In a leg joint's closed gear drive, this piece joins the flexible gear cup to the driven link and carries the inner ring of the output bearing, at up to 217 N·m; 100 are needed a year. Measured inward from the link's face, a 4 mm spacer and the 70 mm bore, 13 mm wide inner ring follow each other, and the cup's 40 mm boss seats at 10 mm with eight M6 holes on a 30 mm circle and four 4.12 mm dowel holes on a 33 mm circle. The link has a 22 H7 bore, six M6 holes and a 6 mm dowel hole on a 54 mm circle; a cable tube presses into a 15 mm bore, the cup's wall is 63.6 mm across, and screw heads on a 75 mm circle begin at 33 mm.

Bearing journal, link pilot and gear register must share one axis, so the flange is turned from 7075-T6 and then drilled.

The journal is 70.01 mm. Behind it a lip 78 mm across holds the inner ring. The lip starts 16.96 mm from the link's face, while spacer and ring measure 17 mm, so the link clamps them by 0.04 mm. The gear cup needs a 65 mm bore, which leaves only 2.5 mm of wall where the journal meets the lip; the lip is therefore 14 mm deep, so that it does not roll over. It ends 2 mm short of the screw heads.

A register 40 mm across and 5 mm deep centres the gear cup. Eight M6 at 13.5 kN and a friction of 0.15 hold about 240 N·m, too close to 217. Four 4 mm dowels back them up, at 3.3 kN each if they carried everything. Retaining compound beds them in the cup's 4.12 mm holes; dry, they would take no load until the joint had slipped.

CAD program (build123d, mm):

```python
"""Output flange 25."""

import math
from dataclasses import dataclass
from build123d import *

SLIP = 0.03
JOURNAL = 0.01  # k5, under a bearing's inner ring
LEAD_IN = 0.5
DOWEL_PRESS = 0.03


@dataclass(frozen=True)
class Gear:
    """The gear end of a cartridge. z = 0 is the circular spline's seat; the output lies toward -z, the motor toward +z."""

    name: str
    size: int
    ratio: int
    spline: tuple  # circular spline: outside, inside, width
    spline_screws: tuple  # head, thread, length, circle, count
    length: float  # from the seat to the flexspline's boss
    boss_d: float
    boss_screws: tuple  # thread, length, circle, count
    boss_dowels: tuple  # circle, count
    roller: tuple  # crossed roller bearing: bore, outside, width
    face: float  # z of the output face
    lip_z: float  # of the end of the lip that holds the crossed roller's inner ring
    output_circle: tuple  # circle, count of M6
    outside: float
    pilot: float  # in its link, H7
    pilot_end: float
    link_circle: float  # eight M5
    web_d: float  # of the recess in the motor housing's wall

    @property
    def roller_z(self):
        return self.face + OUTPUT_SPACER

    @property
    def spigot_z(self):
        return self.roller_z + self.roller[2]

    @property
    def flange_z(self):
        return self.spigot_z + SPIGOT_L

    @property
    def link_z(self):
        return self.flange_z + FLANGE_T

    @property
    def waist_z(self):
        return self.pilot_end + MOTOR_TAPER_L + 1


OUTPUT_SPACER = 4
SPIGOT_L = 6
FLANGE_T = 5
ROLLER_NIP = 0.04  # the output flange is faced this much short of the measured inner ring and spacer, and so clamps them
SMALL = Gear("25", 25, 120, (85, 64, 10), ("Cap", 4, 20, 75, 16), 37, 40, (6, 16, 30, 8), (33, 4), (70, 100, 13), -47, -16, (54, 6), 122, 98, 5, 110, 68)
BOSS_DOWEL = (4, 12)
FLEX_BOSS_T, OUTPUT_PILOT, OUTPUT_PILOT_L = 7, 22, 3
DOWEL_D = 6
MOTOR_TAPER_L = 5
TUBE_BEARING = (15, 21, 4)
TOP = (Align.CENTER, Align.CENTER, Align.MAX)
WAYS = {"+X": (1, 0, 0), "-X": (-1, 0, 0), "+Y": (0, 1, 0), "-Y": (0, -1, 0), "+Z": (0, 0, 1), "-Z": (0, 0, -1)}


def across(axis, level):
    """The sketch plane across an axis. Its coordinates are (y, z) for X, (x, z) for Y and (x, y) for Z."""
    return {"X": Plane.YZ.offset(level), "Y": Plane.XZ.offset(-level), "Z": Plane.XY.offset(level)}[axis]


def polar(r, angle, centre=(0, 0)):
    return centre[0] + r * math.cos(math.radians(angle)), centre[1] + r * math.sin(math.radians(angle))


def bolt_circle(d, count, start=None):
    """Evenly spaced spots; without a start, +y lies midway between two of them."""
    start = 90 + 180 / count if start is None else start
    return [polar(d / 2, start + 360 * k / count) for k in range(count)]


def corner(before, at, after, r):
    """Start, middle and end of the arc that rounds a corner."""
    a, b = (before - at).normalized(), (after - at).normalized()
    half = math.radians(a.get_angle(b)) / 2
    return at + a * (r / math.tan(half)), at + (a + b).normalized() * (r / math.sin(half) - r), at + b * (r / math.tan(half))


def path(points, closed=False):
    """Lines and arcs through corners (u, v) or (u, v, radius)."""
    spots = [Vector(*p[:2]) for p in points]
    runs = [corner(spots[k - 1], spots[k], spots[(k + 1) % len(spots)], p[2]) if p[2:] and p[2] else (spots[k],) for k, p in enumerate(points)]
    edges = []
    for k, run in enumerate(runs):
        if len(run) == 3:
            edges.append(Edge.make_three_point_arc(*run))
        onward = runs[(k + 1) % len(runs)][0]
        if (closed or k < len(runs) - 1) and (onward - run[-1]).length > 1e-6:
            edges.append(Edge.make_line(run[-1], onward))
    return edges


def outline(points):
    face = Face(Wire(path(points, closed=True)))
    return face if face.normal_at().Z > 0 else Face(Wire(path(points[::-1], closed=True)))


def spun(section, at=Location(), mode=Mode.ADD):
    """Revolves a half section (radius, z) about the z of a place."""
    return revolve(at * (Plane.XZ * section), Axis.Z.located(at), mode=mode)


def turned(profile, at=Location(), mode=Mode.ADD):
    """Revolves the corners (diameter, z) or (diameter, z, chamfer)."""
    spots, points = [Vector(p[0] / 2, p[1]) for p in profile], []
    for k, p in enumerate(profile):
        ends = [spots[k] + (spots[j % len(spots)] - spots[k]).normalized() * p[2] for j in (k - 1, k + 1)] if p[2:] else [spots[k]]
        points += [(q.X, q.Y) for q in ends]
    return spun(outline(points), at, mode)


def seats(way, level, spots, frame=Location()):
    """Places on a face, each with its z pointing out of the face along the way."""
    return [frame * Plane(across(way[1], level).from_local_coords(tuple(s)), z_dir=WAYS[way]).location for s in spots]


def holes(places, d, depth):
    with Locations(*places):
        Cylinder(d / 2, depth, align=TOP, mode=Mode.SUBTRACT)


def boss_dowel_seats(gear, level):
    return seats("+Z", level, bolt_circle(*gear.boss_dowels, 45))


gear = SMALL

seat, pilot, nose, lip = gear.roller[0] + JOURNAL, OUTPUT_PILOT - SLIP, gear.face - OUTPUT_PILOT_L, gear.spigot_z - ROLLER_NIP
bore, floor, (thread, _, circle, count) = TUBE_BEARING[0], FLEX_BOSS_T - 2 - gear.length, gear.boss_screws
with BuildPart() as piece:
    turned([(bore, nose, LEAD_IN), (pilot, nose, LEAD_IN), (pilot, gear.face), (seat, gear.face, LEAD_IN), (seat, lip), (seat + 8, lip), (seat + 8, gear.lip_z, 0.3),
            (seat - 5, gear.lip_z, 0.3), (seat - 5, floor, LEAD_IN), (gear.boss_d, floor, 0.3), (gear.boss_d, -gear.length), (bore, -gear.length, LEAD_IN)])
    holes(seats("-Z", gear.face, bolt_circle(*gear.output_circle)), 6, floor - gear.face)
    holes(seats("-Z", gear.face, bolt_circle(circle, count)), thread, -gear.length - gear.face)
    holes(seats("-Z", gear.face, [(0, gear.output_circle[0] / 2)]), DOWEL_D - DOWEL_PRESS, floor - gear.face)
    for place in boss_dowel_seats(gear, -gear.length):
        holes([place], BOSS_DOWEL[0] - DOWEL_PRESS, -gear.length - gear.face)

result = piece.part
```
